A wooden rotor blade hangs on a single bolt, and the wood alone shouldn't take the 1.8 kN that it pulls with. Design the facing for its root, one on the upper and one on the lower side, 720 a year. The root's wood is 11.8 mm thick with flat faces, and is rounded about the bolt at 18.7 mm radius. It goes into a fork with a slot 14.1 mm wide, in which the blade must turn by hand to fold; beside the faces, the slot's floor is 20 mm from the bolt's axis. A bush of 8.9 mm diameter, through both facings and the wood, carries the bolt. The blade works outdoors.

Each facing takes about half the pull, 0.9 kN, at the bush. In 1 mm sheet with a 9 mm hole that is 900 / 9 = 100 MPa of bearing pressure, which 7075 carries easily. Two facings and two glue lines of 0.1 mm bring the root to 14.0 mm, so it turns in the fork with 0.1 mm of play.

Round the bolt the outline is an arc of 16.5 mm radius, which clears the slot's floor by 3.5 mm. From there it narrows to an 11 mm radius centred 49 mm further out, so that the load passes into the wood over a length and the stiffness doesn't end in one wide step. The glued area is about 1,900 mm², and 0.9 kN shears it at under 0.5 MPa.

It is cut by laser, and the hole is reamed in a jig. The facings are anodised, then the pair is bonded on between gauge plates and painted with the blade, but for the outer faces within 24 mm of the bolt, as far as the fork reaches when the blade folds. These are masked, as 0.05 mm of paint on each would fill the 0.1 mm of play.

The model, in build123d:

```python
"""Blade cheek. A pair is bonded on between gauge plates, so that the root fits its fork.

The origin lies on the rotor's axis, at the middle of the sheet's thickness; x runs out along the blade, and the bolt's axis is at BOLT_X.
"""

import math
from build123d import *

BOLT_X = 101
BLADE_BUSH_D = 9
CHEEK_T, CHEEK_R, CHEEK_END = 1, 16.5, (150, 11)
PITCH = {3: 0.5, 4: 0.7, 5: 0.8, 6: 1}
DOWN = (0, 0, -1)


def polar(r, angle, origin=(0, 0)):
    return origin[0] + r * math.cos(math.radians(angle)), origin[1] + r * math.sin(math.radians(angle))


def outline(points, radius=0, plane=Plane.XY):
    with BuildSketch(plane) as sketch:
        Polygon(*points, align=None)
        if radius:
            fillet(sketch.vertices(), radius)
    return sketch.sketch


def drill(at, along, d, depth, kind="plain", blind=False, lead=0):
    """A hole from at, with a chamfer of lead at its mouth. kind: plain, flat (flat floor), ream, bore, tap or sink (for a countersunk screw)."""
    r, profile = d / 2, [(0, -1), (d / 2 + lead, -1)]
    if lead:
        profile += [(r + lead, 0), (r, lead)]
    profile.append((r, depth + (0 if blind or kind in ("flat", "bore") else 0.8)))
    if blind and kind == "tap":
        r, depth = (d - PITCH[d]) / 2, depth + 2 * PITCH[d]
        profile += [(r, profile[-1][1]), (r, depth)]
    profile.append((0, profile[-1][1] + (0.6 * r if blind else 0)))
    place = Plane(at, z_dir=along)
    revolve(outline(profile, plane=Plane(at, x_dir=place.x_dir, z_dir=-place.y_dir)), Axis(at, along), mode=Mode.SUBTRACT)


x, r = CHEEK_END
with BuildPart() as cheek:
    with BuildSketch():
        with Locations((BOLT_X, 0)):
            Circle(CHEEK_R)
        with Locations((x, 0)):
            Circle(r)
        lean = math.degrees(math.acos((CHEEK_R - r) / (x - BOLT_X)))
        Polygon(polar(CHEEK_R, -lean, (BOLT_X, 0)), polar(r, -lean, (x, 0)), polar(r, lean, (x, 0)), polar(CHEEK_R, lean, (BOLT_X, 0)), align=None)
    extrude(amount=CHEEK_T / 2, both=True)
    drill((BOLT_X, 0, CHEEK_T / 2), DOWN, BLADE_BUSH_D, CHEEK_T, "ream")

result = cheek.part
```
